- What it does: closes the rear window of a robot's elbow and carries the cable entries there.
- Datum: window centre; x toward the motor side, y down.
- Housing: opening 98 × 72 mm in a milled face 124 × 106 mm. M4 threads at (±36, ±43). A 1 mm gasket lies between.
- Two trunk cables arrive on the negative x side: glands M25 × 1.5 (29 mm across flats) and M20 × 1.5 (24 mm).
- Two 5 mm motor leads leave on the positive side, by M12 × 1.5 glands (14 mm).
- One M16 × 1.5 tool-signal socket, 19 mm across flats, must be reachable from behind.
- No room for nuts inside; gland ends must stay within the opening.
- Sealing IP54, earthed through the screws, each with a serrated washer under its head that bites through paint, some cable pull.
- Volume: 400 a year.

With no nuts allowed, the cover itself must hold the gland threads. At 4 mm thick it gives a 1.5 mm pitch 2.7 turns, enough for glands that carry only cable pull. It is 5052 sheet, laser cut, tapped and painted.

The outline is 112 × 98 mm with 14 mm corners. It overlaps the opening by 7 mm at the sides and 13 mm above and below, where the four screws sit, and stays within the milled face.

The large glands stand one above the other at (−33, −17) and (−35, 18), about 35 mm apart. That leaves 4 mm between their hexagons' corners. The M12 pair is at (33, −3) and (33, 20), on the side where its leads depart. The socket takes the free place near the top, at (3, −23). All threads lie inside the opening.

CAD program (FreeCAD, mm):

```python
"""Back cover."""

import FreeCAD as App
import Part
from FreeCAD import Vector

CLEAR = {3: 3.4, 4: 4.5, 5: 5.5, 6: 6.6, 8: 9, 10: 11}
BACK_WINDOW, BACK_WINDOW_Y, BACK_WINDOW_Z = (98, 72), -21, 165
BACK_THREADS = [(x, y) for x in (-36, 36) for y in (-BACK_WINDOW[1] / 2 - 7, BACK_WINDOW[1] / 2 + 7)]


def on(points):
    """Points of a link as they lie on a plate."""
    return [(y - BACK_WINDOW_Y, BACK_WINDOW_Z - z) for y, z in points]


GLAND_PLATE = 4
TRUNK_THREADS = 25, 20  # of the split glands on the upper trunks: power, signals
BACK_COVER = (112, 98)
TRUNK_GLANDS, LEAD_GLANDS, USER_SOCKET = ((-54, 182), (-56, 147)), ((12, 168), (12, 145)), (-18, 188)  # Y and Z on the elbow
BACK_TRUNK_THREADS = [(on([spot]), d) for spot, d in zip(TRUNK_GLANDS, TRUNK_THREADS)]
USER_THREAD = (on([USER_SOCKET]), 16)
BACK_LEAD_THREADS = (on(LEAD_GLANDS), 12)
BACK_COVER_THREADS = [*BACK_TRUNK_THREADS, BACK_LEAD_THREADS, USER_THREAD]
thickness = GLAND_PLATE
holes = [(BACK_THREADS, CLEAR[4])]

width, height = BACK_COVER
sheet = Part.makeBox(width, height, thickness, Vector(-width / 2, -height / 2, 0))
corners = [e for e in sheet.Edges if e.BoundBox.ZLength > thickness / 2]
sheet = sheet.makeFillet(14, corners)

tools = []
for spots, d in holes + BACK_COVER_THREADS:
    for x, y in spots:
        tools.append(Part.makeCylinder(d / 2, thickness + 2, Vector(x, y, -1)))
sheet = sheet.cut(tools)

result = sheet
Part.show(result)
```
